A wafer dryer's door stands and turns on this lower hinge pin, which must also set the door's height and lead nitrogen at up to 2.4 bar from the fixed hinge block into the door without a hose. From the lower end of the door's knuckle, the door has a 6.1 mm bore 14 mm deep, opened to 6.9 mm at its mouth, with the gas way beyond it; the plastic block begins 2 mm below, with an 8 mm bore down to 16.5 mm, a 7 mm bore down to 26 mm and an M6 thread open at the bottom, 53 mm down, whose last 16 mm are kept for a locking screw, and gas enters through a 5 mm side port 13 mm down. The door weighs about 23 N, pulls sideways with 17 N and swings 108°; 300 a year are required, for damp air without lubricant.

One turned pin does three jobs: journal, height screw and gas joint. It is 17-4PH bar aged to H1150, stainless for the damp air.

A 6 mm journal, 12 long, enters the door, which stands on the shoulder below it. The M6 thread at the bottom raises or lowers the door by 1 mm a turn, with a screwdriver in the end slot.

Gas enters a waist 5 wide at the block's port, passes a 2 mm cross hole and rises through a 2.5 mm bore. Three grooves hold O-rings of 1 mm cord: one in the door, one on each side of the port. Each groove leaves 0.8, so the cord is squeezed by 20%. The lower ring sits on a thinner tail, 6.95 against 7.95. Its outside is 7.4, so it passes the port without touching the edge.

Without help from the bore, the thread's relief, 4.5 thick, bears 17 N × 31 mm / 8.9 mm³ = 59 MPa.

The model, in OpenSCAD:

```openscad
// Hollow pin. Screws up and down in the lower block to set the door's height, and leads the seal gas into the door.

$fn = 96;

PIN_D = 6;
PIN_IN_DOOR = 12;
PIN_BODY_D = 7.95;
PIN_BODY = 23;
PIN_PORT = 13;
PIN_L = 37;
PIN_SLOT = 1.2;
PIN_TAIL_D = 6.95;
PIN_RINGS = [[7, 4.5], [6 - PIN_PORT, 6.4], [-6 - PIN_PORT, 5.4]];  // level and root of the grooves for a cord of 1
PIN_GROOVE_W = 1.5;
PIN_WAIST = [6, 5];    // diameter and width
PIN_RELIEF = [4.5, 2];
PIN_WAYS = [2.5, 2];   // diameters of the gas ways along and across

r = PIN_D / 2;
body = PIN_BODY_D / 2;
tail = PIN_TAIL_D / 2;
lead = 0.5;
eps = 0.01;

// A groove round z, open to the outside.
module groove(z, root, width) {
    rotate_extrude()
        translate([root / 2, z - width / 2])
            square([root / 2, width]);
}

difference() {
    rotate_extrude()
        polygon([
            [0, -PIN_L], [r - 0.7, -PIN_L], [r, 0.7 - PIN_L],
            [r, -PIN_BODY], [tail, 2 * lead - PIN_BODY],
            [tail, -PIN_PORT], [body, -PIN_PORT], [body, 0],
            [r, 0], [r, PIN_IN_DOOR - 2 * lead], [r - lead, PIN_IN_DOOR], [0, PIN_IN_DOOR]
        ]);

    for (ring = PIN_RINGS)
        groove(ring[0], ring[1], PIN_GROOVE_W);
    groove(-PIN_PORT, PIN_WAIST[0], PIN_WAIST[1]);
    groove(-PIN_BODY - PIN_RELIEF[1] / 2, PIN_RELIEF[0], PIN_RELIEF[1]);

    // gas ways
    translate([0, 0, -PIN_PORT - PIN_WAYS[1]])
        cylinder(d = PIN_WAYS[0], h = PIN_IN_DOOR + PIN_PORT + PIN_WAYS[1] + eps);
    translate([0, 0, -PIN_PORT])
        rotate([90, 0, 0])
            cylinder(d = PIN_WAYS[1], h = PIN_BODY_D, center = true);

    // for a screwdriver
    translate([-r - eps, -PIN_SLOT / 2, -PIN_L - eps])
        cube([PIN_D + 2 * eps, PIN_SLOT, PIN_SLOT + eps]);
}
```
